A breaker's moving contact arm is a copper plate only 2 mm thick. It needs a piece at its end that carries the contact tip and leads the arc away from it. Measure from the arm's pivot, with the contact closed: down along the arm, and forward towards the fixed contact.

- Seat on the arm: its front edge, 1.8 mm forward, from 22.5 to 31.5 mm down, with a 1.4 mm radius at the lower corner. The arm's end slopes up from there to 30.9 mm down at its back edge, 2.5 mm behind the pivot.
- Contact tip: 5 mm wide and 6 mm high, its middle 27 mm down and its back 3.0 mm forward. It carries 35 A and is pressed with 4.7 N.
- The arm swings back by 18 degrees to open.
- Fixed arc rail: a flat face 34 mm down, from 2 to 10.8 mm behind the pivot. The arc must step across to it when the arm is open.
- The passage for the arc is 6.3 mm wide, centred on the arm.
- 300,000 a year.

I stamp the horn from copper 1.2 mm thick, which fills the space between the arm's edge and the tip's back. It is 5 mm wide, as wide as the tip, so the tip is backed all over, though the arm behind is only 2 mm thick. In the 6.3 mm passage that leaves 0.65 mm on each side.

Below the tip the strip bends round the arm's end and runs 0.5 mm past its back edge. The arc's foot can thus slide off the tip, round a smooth outer radius of 2.4 mm, to the underside. With the arm open, this underside comes within 2.6 mm of the rail, and there the arc steps over. Without the bend it would burn on the tip and the arm's bare end.

The horn is brazed to the arm and the tip to the horn, so the 35 A only crosses its thickness. It is silver-plated. A single bend and a constant width keep the die simple.

The model, in FreeCAD:

```python
"""Arc horn. Carries the arm's tip, and hands the arc's root over to the fixed arc rail.

The horn's x and y are measured from the arm's pivot: x runs back, away from the fixed contact, and y up.
PIVOT, RELEASE_X and TIP_X run the same way, but are measured from the origin of the breaker's case.
z starts at the side of the 27 mm wide pole, so the arm's middle is at 13.5."""

import math

import FreeCAD as App
import Part
from FreeCAD import Vector

POLE = 27
MID = POLE / 2
PIVOT = (33, 66)
ARM_REACH = 27
RELEASE_X = 25.8
FIXED_THICK = 1.2
TIP_X = RELEASE_X + FIXED_THICK
MAIN_TIP_WIDE = 5
MAIN_TIP_THICK = 1.5
HORN_X = TIP_X + 2 * MAIN_TIP_THICK + 0.6 - PIVOT[0]
ARC_HORN = dict(path=[(HORN_X, 3.5 - ARM_REACH), (HORN_X, -32.3), (3, -31.6)], thick=1.2, radius=1.2, z=(MID - MAIN_TIP_WIDE / 2, MID + MAIN_TIP_WIDE / 2))


def strip(path, thick, radius, z):
    """A strip along a path with one bend; radius is that of the bend's inner side."""
    start, corner, end = [Vector(x, y, z[0]) for x, y in path]
    to_start = (start - corner).normalize()
    to_end = (end - corner).normalize()
    middle = (to_start + to_end).normalize()
    half_angle = to_start.getAngle(to_end) / 2
    bend = radius + thick / 2
    centre = corner + middle * (bend / math.sin(half_angle))
    tangent = bend / math.tan(half_angle)

    # From the middle of each leg towards the inside of the bend
    in_start = (centre - corner - to_start * tangent).normalize()
    in_end = (centre - corner - to_end * tangent).normalize()

    outer = radius + thick
    p1 = start - in_start * (thick / 2)
    p2 = centre - in_start * outer
    p3 = centre - in_end * outer
    p4 = end - in_end * (thick / 2)
    p5 = end + in_end * (thick / 2)
    p6 = centre - in_end * radius
    p7 = centre - in_start * radius
    p8 = start + in_start * (thick / 2)
    edges = [
        Part.LineSegment(p1, p2).toShape(),
        Part.Arc(p2, centre - middle * outer, p3).toShape(),
        Part.LineSegment(p3, p4).toShape(),
        Part.LineSegment(p4, p5).toShape(),
        Part.LineSegment(p5, p6).toShape(),
        Part.Arc(p6, centre - middle * radius, p7).toShape(),
        Part.LineSegment(p7, p8).toShape(),
        Part.LineSegment(p8, p1).toShape(),
    ]
    return Part.Face(Part.Wire(edges)).extrude(Vector(0, 0, z[1] - z[0]))


result = strip(**ARC_HORN)
Part.show(result)
```
